This housing joins a frameless motor to a robot's elbow reducer and sits in a casting. z = 0 is the underside of the reducer's flange; the output looks up.

| Neighbour | Interface, mm |
|---|---|
| Reducer | body 90, 27.5 deep; flange 115, 9 thick; twelve M4 on a 102 circle |
| Casting | seat at z = -12, bore 95.1; takes the same M4 screws |
| Stator | 85 across, z = -46 to -59, windings 5.5 beyond each end, bonded; one 3.6 lead |
| Rotor bearing | 78 outside, 10 wide, from z = -67 back, then 3 for a spring |
| Brake | 94 across, seat at z = -80, four M3 on an 87 circle |
| Turning arm | from z = 18.5 up |

The reducer's grease must stay in. The bearing must come out without disturbing the stator. The joint peaks at 150 N m, the brake holds 5 N m. Spatter reaches the rim. 300 a year.

Everything here is round and must share one axis, so the part is turned, from thick 6061 tube.

The joint's 150 N m doesn't pass along the housing. The reducer's screws go through its 12 mm collar floor into the casting and clamp all three together. Behind the collar it carries only the motor and the brake, at most 5 N m. That allows the thin place: between the 90 bore and the 95 neck the wall is 2.5 mm, stressed to well under 1 MPa.

The bores step down from the front: 90 for the reducer, 85 for the stator with a shoulder behind it. The bearing's 78 seat opens to the rear instead, so bearing and spring come out once the brake is off, while the stator stays bonded.

A gland at the mouth takes an O-ring of 1.5 cord. A 6.8 hole lets the stator's lead out. The rim, 138 across, rises to z = 17.5 round the flange and leaves 1 mm to the arm.

The model, in FreeCAD:

```python
"""Elbow motor housing."""

import FreeCAD as App
import Part
from FreeCAD import Vector

LEAD = 0.5  # lead-in chamfer
SLIP = 0.04  # play of a pilot, on the diameter
PRESS = 0.02
PITCH = {3: 0.5, 4: 0.7, 5: 0.8, 6: 1, 8: 1.25, 10: 1.5}
CLEAR = {3: 3.4, 4: 4.5, 5: 5.5, 6: 6.6}
O_GLAND = (1.2, 2.1)
MARK, MARK_DEEP = 5, 2  # zero marks: a half-round notch on each side of every joint's seam
HOLLOW_25 = dict(od=115, pcd=102, count=12, screw=4, body=90, depth=27.5, high=21, low=-33.5)
PILOT = 2.5
ELBOW_DRIVE = dict(reducer=HOLLOW_25, behind=12.5, stator=85, stack=13, winding=5.5, neck=95, collar=138, collar_edge=(5, 6))
COLLAR_FLOOR, COLLAR_GAP = 12, 1
STATOR_RIM = 1.4
WINDING_GAP = 2.5
ROTOR_BEARING = (60, 78, 10)  # 6812 2RZ C3: its seals don't rub, and its larger play allows for the pressed seat
WAVE_ROOM = 3
LEAD_HOLE = 6.8
LEAD_ANGLE = 40
BRAKE_LONG = 18
BRAKE_PCD = 87
BOARD_TURN = 115  # where the joint board stands round the axis
UP = Vector(0, 0, 1)


def levels(drive):
    """Heights along a direct drive, from the reducer backward."""
    stack_end = drive["reducer"]["low"] - drive["behind"] - drive["stack"]
    bearing = stack_end - drive["winding"] - WINDING_GAP
    end = bearing - ROTOR_BEARING[2] - WAVE_ROOM
    return stack_end, bearing, end


def ring(pcd, count, z, start=0):
    return [App.Rotation(UP, start + 360 * k / count).multVec(Vector(pcd / 2, 0, z)) for k in range(count)]


def turned(points, edge):
    """A body of revolution from its (radius, z) corners; outside corners are broken."""
    area = sum(a[0] * b[1] - b[0] * a[1] for a, b in zip(points, points[1:] + points[:1]))
    corners = [Vector(x, 0, z) for x, z in points]
    section = []
    for a, b, c in zip(corners[-1:] + corners[:-1], corners, corners[1:] + corners[:1]):
        back, on = a - b, c - b
        outside = (on.x * back.z - on.z * back.x) * area > 0 and abs(back.dot(on)) < 0.1 * back.Length * on.Length
        if outside and min(back.Length, on.Length) > 2.2 * edge:
            section += [b + way * (edge / way.Length) for way in (back, on)]
        else:
            section.append(b)
    face = Part.Face(Part.makePolygon(section + section[:1]))
    return face.revolve(Vector(0, 0, 0), UP, 360)


drive = ELBOW_DRIVE
r = drive["reducer"]
stack_end, bearing_end, end = levels(drive)
lip = r["high"] - PILOT - COLLAR_GAP  # the collar ends here
edge_long, edge_deep = drive["collar_edge"]
neck, collar = drive["neck"] / 2, drive["collar"] / 2
pilot, stator, gland = (r["body"] + SLIP) / 2, (drive["stator"] + SLIP) / 2, r["body"] / 2 + O_GLAND[0]
bearing = (ROTOR_BEARING[1] + PRESS) / 2

housing = turned([
    (r["od"] / 2 + 1, lip), (collar - edge_deep, lip), (collar, lip - edge_long), (collar, -COLLAR_FLOOR),
    (neck, -COLLAR_FLOOR), (neck, end), (bearing, end), (bearing, bearing_end),
    (stator - STATOR_RIM, bearing_end), (stator - STATOR_RIM, stack_end),
    (stator, stack_end), (stator, -r["depth"] - 1), (pilot, -r["depth"] - 1),
    (pilot, -O_GLAND[1]), (gland, -O_GLAND[1]), (gland, 0), (r["od"] / 2 + 1, 0),
], LEAD)

# reducer screws
holes = [Part.makeCylinder(CLEAR[r["screw"]] / 2, COLLAR_FLOOR, spot, UP)
         for spot in ring(r["pcd"], r["count"], -COLLAR_FLOOR)]

# tapped holes for the brake's M3x25 screws, drilled four pitches past the screws' tips
tapped_deep = 25 - BRAKE_LONG + 4 * PITCH[3]
holes += [Part.makeCylinder(3 / 2, tapped_deep, spot, UP) for spot in ring(BRAKE_PCD, 4, end, BOARD_TURN)]

# lead hole
way = App.Rotation(UP, BOARD_TURN - LEAD_ANGLE).multVec(Vector(1, 0, 0))
lead_low = stator - 6
holes.append(Part.makeCylinder(LEAD_HOLE / 2, drive["neck"] - lead_low, way * lead_low + Vector(0, 0, bearing_end + 4), way))

# zero mark
holes.append(Part.makeCylinder(MARK / 2, MARK_DEEP + 1, Vector(edge_deep - collar - 1, 0, lip - MARK_DEEP), UP))

result = housing.cut(holes)
Part.show(result)
```
